The turret joins the arm's yaw drive to its shoulder servo. Heights are from the face of the yaw servo's horn, which is 20 in diameter with four M3 threads on a 14 circle, 2.5 deep.

A ball bearing round the horn carries the arm's weight and tilt. Its inner ring, 20 bore and 22.4 outside, has its top face at 1.5, and the fixed plate round it is at 1.0. Outside the plate, from 22 off the yaw axis, the fixed pedestal's rim stands at 1.6. The turret must centre in that ring and rest on it.

The shoulder axis is level, at 42. Its servo's case is 24.7 x 32 and reaches 35.1 below the axis. It has M2 threads 29 below the axis, 10.25 either side of the centre line, on both of the faces that are 32 apart. Two sockets for its leads, in one of these faces, reach 16 below the axis. The upper arm's fork has round ends of 12 radius about the shoulder axis and swings to level both ways. The shoulder peaks at 2.9 N m; yaw turns 135 degrees each way. Two a year.

I hold the shoulder servo by its tail, in a pocket 20 deep, so the turret stays low and the fork can swing to level on both sides. The block ends 15 below the shoulder axis, 3 clear of the fork's round ends.

At the 2.9 N m peak the case presses the pocket's walls at about 6 × 2,900 / (32 × 20²) = 1.4 MPa. That is little for PETG, and the four M2 screws only keep the case in place. The pocket's mouth is flared by 0.6 so the servo finds its way in.

Underneath, a 19.9 mm spigot enters the bearing's ring, and a 22.4 shoulder rests on that ring alone, so nothing rubs on the fixed plate. The block's underside, at 2.0, passes 0.4 over the pedestal's rim. Four M3 screws go down through the pocket's floor into the horn, with 3.5 of plastic under their heads, and must be fitted before the servo. It is printed with the mouth on the bed so that the spigot comes out clean.

The part in FreeCAD (millimetres):

```python
"""Turret. The origin is on the shoulder axis, which is z, and x points up; the yaw horn's face is at x = -42."""

import math

import FreeCAD as App
import Part
from FreeCAD import Vector

YAW_Z = 80
SHOULDER_RISE = 40
M2_CLEAR = 2.4
M3_CLEAR = 3.4
SLIP = 0.2
SLIDE = 0.3
LEAD_IN = 0.4
B6704 = (20, 27, 4, 22.4)
BUS_HEAD, BUS_TAIL, BUS_W, BUS_H, BUS_HORN, BUS_HOLE_X, BUS_HOLE_Y = 10.1, 35.1, 24.7, 32, 19, 29, 10.25  # STS3215 and STS3250 bus servos
BUS_SOCKET_X = 14
BUS_SOCKET = (4, 10, 5)
HORN_PCD = 14
YAW_DROP = 2
YAW_LIP = 0.5
M2_HEAD_ROOM = 4.2
YAW_PLATE_Z = YAW_Z - YAW_DROP - BUS_HORN + BUS_H / 2
BLOCK_Z = 20
CASE_SEAT = 17.8
BLOCK_GAP = 15
POCKET_LEAD_IN = 0.6
FRONT = Vector(-1, 0, 0)
REAR = Vector(1, 0, 0)
BOTH = (-1, 1)

# Each screw is the point where its head bears, and the way its head points
HORN_ANGLES = [math.radians(45 + 90 * k) for k in range(4)]
HORN_HOLES = [Vector(0, HORN_PCD / 2 * math.cos(a), HORN_PCD / 2 * math.sin(a)) for a in HORN_ANGLES]
CASE_SCREWS = [(Vector(BUS_HOLE_X, y * BUS_HOLE_Y, z * CASE_SEAT), Vector(0, 0, z)) for z in BOTH for y in BOTH]
TURRET_SCREWS = [(Vector(3.5 - SHOULDER_RISE - YAW_DROP, 0, 0) + h, REAR) for h in HORN_HOLES]


def block(x0, x1, y0, y1, z0, z1):
    return Part.makeBox(x1 - x0, y1 - y0, z1 - z0, Vector(x0, y0, z0))


def boss(at, d, z0, z1):
    """A cylinder from z0 to z1 on the axis of each place."""
    return [Part.makeCylinder(d / 2, z1 - z0, point + way * z0, way) for point, way in at]


def bus_servo_pocket(mouth):
    """Room for the tail of an STS3215 case, with its four sunk screws, a lead-in at x = mouth, and a notch over its sockets."""
    y, z = BUS_W / 2 + SLIP, BUS_H / 2 + 0.1
    case = block(-BUS_HEAD - 2, BUS_TAIL + 0.1, -y, y, -z, z)
    flare = z + POCKET_LEAD_IN
    profile = Part.makePolygon([
        Vector(mouth, -y, -flare),
        Vector(mouth + 1.5, -y, -z),
        Vector(mouth + 1.5, -y, z),
        Vector(mouth, -y, flare),
        Vector(mouth, -y, -flare),
    ])
    lead_in = Part.Face(profile).extrude(Vector(0, 2 * y, 0))
    notch = block(0, BUS_SOCKET_X + BUS_SOCKET[0] / 2 + SLIDE, -y, y, -BLOCK_Z - 1, 0)
    screws = boss(CASE_SCREWS, M2_CLEAR, -2, 0) + boss(CASE_SCREWS, M2_HEAD_ROOM, 0, 20)
    return case.multiFuse([lead_in, notch] + screws).removeSplitter()


body = block(-SHOULDER_RISE, -BLOCK_GAP, -15.5, 15.5, -BLOCK_Z, BLOCK_Z)
corners = [e for e in body.Edges if e.CenterOfMass.x < -SHOULDER_RISE + 0.1 and abs(e.CenterOfMass.y) > 15]
body = body.makeChamfer(2.5, corners)

# Spigot in the yaw bearing, and a shoulder on its inner ring
foot = [(Vector(-SHOULDER_RISE, 0, 0), FRONT)]
shoulder = boss(foot, B6704[3], 0, YAW_Z - YAW_PLATE_Z - YAW_LIP - B6704[2])
spigot = boss(foot, B6704[0] - 0.1, 0, YAW_DROP)
body = body.multiFuse(shoulder + spigot).removeSplitter()
rim = [e for e in body.Edges if e.CenterOfMass.x < -SHOULDER_RISE - YAW_DROP + 0.1]
body = body.makeChamfer(LEAD_IN, rim)

# The shoulder servo's tail points down, to -x
body = body.cut(bus_servo_pocket(BLOCK_GAP).rotated(Vector(0, 0, 0), Vector(0, 0, 1), 180))
for screw_hole in boss(TURRET_SCREWS, M3_CLEAR, -4, 0) + boss(TURRET_SCREWS, 6.2, 0, 4):
    body = body.cut(screw_hole)

result = body.removeSplitter()
Part.show(result)
```
